Quadcopter arms hang under one plate, with a second plate 6 mm below them. A piece is needed on each arm bolt to keep that gap.

- From the top down, an M3 × 16 bolt passes through a 1.5 mm plate, the 4 mm arm, this piece, the 1.5 mm lower plate (3.4 mm hole) and a 2.4 mm nut. Plates and arms are carbon fibre and epoxy laminate.
- When the lower plate is taken off for repairs, the bolt must still clamp the arm and nothing may drop out.
- Tightening torque is 0.5 N m, a pull of about 830 N.
- Rotor vibration must not loosen it.
- The aircraft flies outdoors and every gram counts.
- Forty thousand are needed yearly.

A plain sleeve would keep the gap but let the arm go once the lower nut is off. This piece is therefore tapped M3 right through and acts as the clamping nut itself. Being round, it must be held in soft-jawed pliers while the bolt is tightened, as about half of the 0.5 N m reaches it through the thread. Its 6 mm length holds twelve turns of thread, ample for 830 N in 6061-T6 aluminium. When the lower plate is fitted, its nut bears on the spacer through the plate, but that is no sure lock: tightened to the same 830 N, the nut takes the load off the spacer's thread instead of jamming it. Against vibration, the spacer's and the nut's threads therefore both get a medium thread locker.

It is turned from 5 mm bar and anodised. Because the thread runs through, it can be drilled and tapped from one end before parting off, which suits 40,000 a year.

Both ends have only a 0.1 mm chamfer. Against the lower plate's 3.4 mm hole that leaves a seat of about 9 mm², loaded to about 92 MPa. Whether the laminate bears this over time is to be tested.

The part in build123d (millimetres):

```python
"""Spacer. Tapped M3 right through: it is the nut that clamps the arm, and stays on its bolt when the bottom plate is off."""

from build123d import *

M3 = 3
POST_D = 5
SPACER_LENGTH = 6
SEAT_CHAMFER = 0.1

with BuildPart() as spacer:
    with BuildSketch():
        Circle(POST_D / 2)
    extrude(amount=SPACER_LENGTH)
    chamfer(spacer.edges().filter_by(GeomType.CIRCLE), SEAT_CHAMFER)
    Hole(M3 / 2)

result = spacer.part
```
